A drone's battery slides down onto two copper blades that come out of a metal frame. This part insulates and steadies them.
- The frame's flat seat is 108 wide and 92 high, its middle 12 mm below a row of two M4 threads, 88 apart. That row is the datum.
- Two 28 mm openings, 36 apart, lie 36 mm below it. A blade, 20 x 3, leaves through the middle of each.
- Each blade then turns up. Its battery-side face starts 10.5 mm off the seat and leans away from it by 12 degrees.
- A signal plug has a 12 mm stud, 10 mm above the datum. Its flange, 15 wide and 24 high, beds 3 mm off the seat and must not turn.
- 58.8 V, up to 320 A. The material must put itself out after an arc.
- Dust and spray outdoors; 20,000 a year.

The part has to insulate, stay stiff when warm and not burn, so I mould it in flame-retardant glass-filled nylon.

The base is a 104 x 86 mm plate, 3 mm thick, which sets the signal plug's height. Two hollow spigots, 27.6 mm across, reach 8 mm into the frame's openings, so plastic lies between copper and metal through the wall. The plate closes each spigot except for a slot of 20.5 x 3.5 mm. The plate and the blades are bedded in silicone sealant, which keeps spray and dust out of the frame.

Behind each upright blade stands a rib cut to the same 12 degree slope, 0.13 mm clear. When the battery pushes a blade back, the rib stops it.

Outside the blades, two barriers stand 4 mm proud of their faces. A shorter barrier between the blades ends 0.2 mm below the signal plug's flange, but it is only 3 mm wide, so alone it would let the plug turn about 6 degrees. That would swing the tip of the plug's guide tongue, 60 mm above the stud, about 6 mm aside, and the battery's socket floats only 1.5 mm. So two ribs stand along the flange's 24 mm sides, 2 mm thick, 3 mm high and 0.1 mm clear. They hold the plug within 0.6 degrees, and the tongue's tip within 0.6 mm. Everything draws along one direction, and the mould needs no slides.

CAD program (CadQuery, mm):

```python
"""Contact holder."""

from math import cos, radians, sin, tan
import cadquery as cq

SIDES = (-1, 1)  # left, right
DRAFT = 1
FRONT_X = -350
FRONT_LEAN = 12
FRONT_BOTTOM = -62
FRONT_RAIL_WALL = 72
FRAME_FLOOR = 4
FRAME_PAD = 0.5
POST_H = 10
CONTACT_X = -261
CONTACT_Y = 18
CONTACT_W = 20
CONTACT_T = 3
CONTACT_WAY = 28
TERMINAL_H = 8
HOLDER_Y = 52
HOLDER_BOLTS = (44, 0)
TONGUE_STUD_Z = 10
POWER_BOARD_T = 2.4
CONTACT_Z = FRONT_BOTTOM + FRAME_FLOOR + POST_H + POWER_BOARD_T + TERMINAL_H


def contact_corner():
    """The outer corner of the contact blade's bend in the front frame."""
    lean = radians(FRONT_LEAN)
    return (CONTACT_X - FRONT_X + CONTACT_Z * sin(lean)) / cos(lean)


def drafted(length, width, spots, z0, z1):
    """Rectangular prisms that narrow from z0 toward z1."""
    return (
        cq.Workplane("XY", origin=(0, 0, z0))
        .pushPoints(spots)
        .rect(length, width)
        .extrude(z1 - z0, taper=DRAFT)
    )


def make_contact_holder():
    """Insulates the blades where they pass the frame's wall, and backs them; z points to the battery."""
    level, slope = CONTACT_Z + CONTACT_T / 2, tan(radians(FRONT_LEAN))
    face = contact_corner() - (FRONT_RAIL_WALL + FRAME_PAD)
    contacts = [(k * CONTACT_Y, level) for k in SIDES]

    def wedges(x, proud, low):
        high = [(y, face + (y - CONTACT_Z) * slope + proud) for y in (low, 28)]
        side = cq.Workplane("YZ").polyline([(low, 0), *high, (28, 0)]).close().extrude(60, both=True)
        return drafted(3, 28 - low, [(k * x, (low + 28) / 2) for k in SIDES], 1, 40).intersect(side)

    plate = cq.Sketch().rect(2 * HOLDER_Y, 86).vertices().fillet(5)
    holder = cq.Workplane("XY", origin=(0, -13, 0)).placeSketch(plate).extrude(3, taper=DRAFT)

    holder = holder.union(wedges(CONTACT_Y + 14, 4, level - 10))  # barriers
    low, high = level - 10, TONGUE_STUD_Z - 12.2
    holder = holder.union(drafted(3, high - low, [(0, (low + high) / 2)], 1, 15))  # and one under the signal plug
    # ribs beside the plug's flange keep it from turning
    holder = holder.union(drafted(2, 24, [(k * 8.58, TONGUE_STUD_Z) for k in SIDES], 2, 6))
    holder = holder.union(wedges(CONTACT_Y, -CONTACT_T - 0.2, level + 14))

    # hollow bosses around the blades, on the underside
    bosses = (
        cq.Workplane("YX")
        .pushPoints([(y, x) for x, y in contacts])
        .circle((CONTACT_WAY - 0.4) / 2)
        .extrude(8, taper=DRAFT)
    )
    cores = (
        cq.Workplane("XY", origin=(0, 0, -8))
        .pushPoints(contacts)
        .circle((CONTACT_WAY - 5) / 2)
        .extrude(8, taper=DRAFT)
    )
    holder = holder.union(bosses).cut(cores)

    # slots for the blades
    holder = holder.cut(drafted(CONTACT_W + 0.5, CONTACT_T + 0.5, contacts, 0, 3))

    # holes for the bolts and the signal plug
    bolts = [(k * HOLDER_BOLTS[0], HOLDER_BOLTS[1]) for k in SIDES]
    holder = holder.cut(cq.Workplane("XY").pushPoints(bolts).circle(4.5 / 2).extrude(3))
    return holder.cut(cq.Workplane("XY").center(0, TONGUE_STUD_Z).circle(12.4 / 2).extrude(3))


result = make_contact_holder()
```
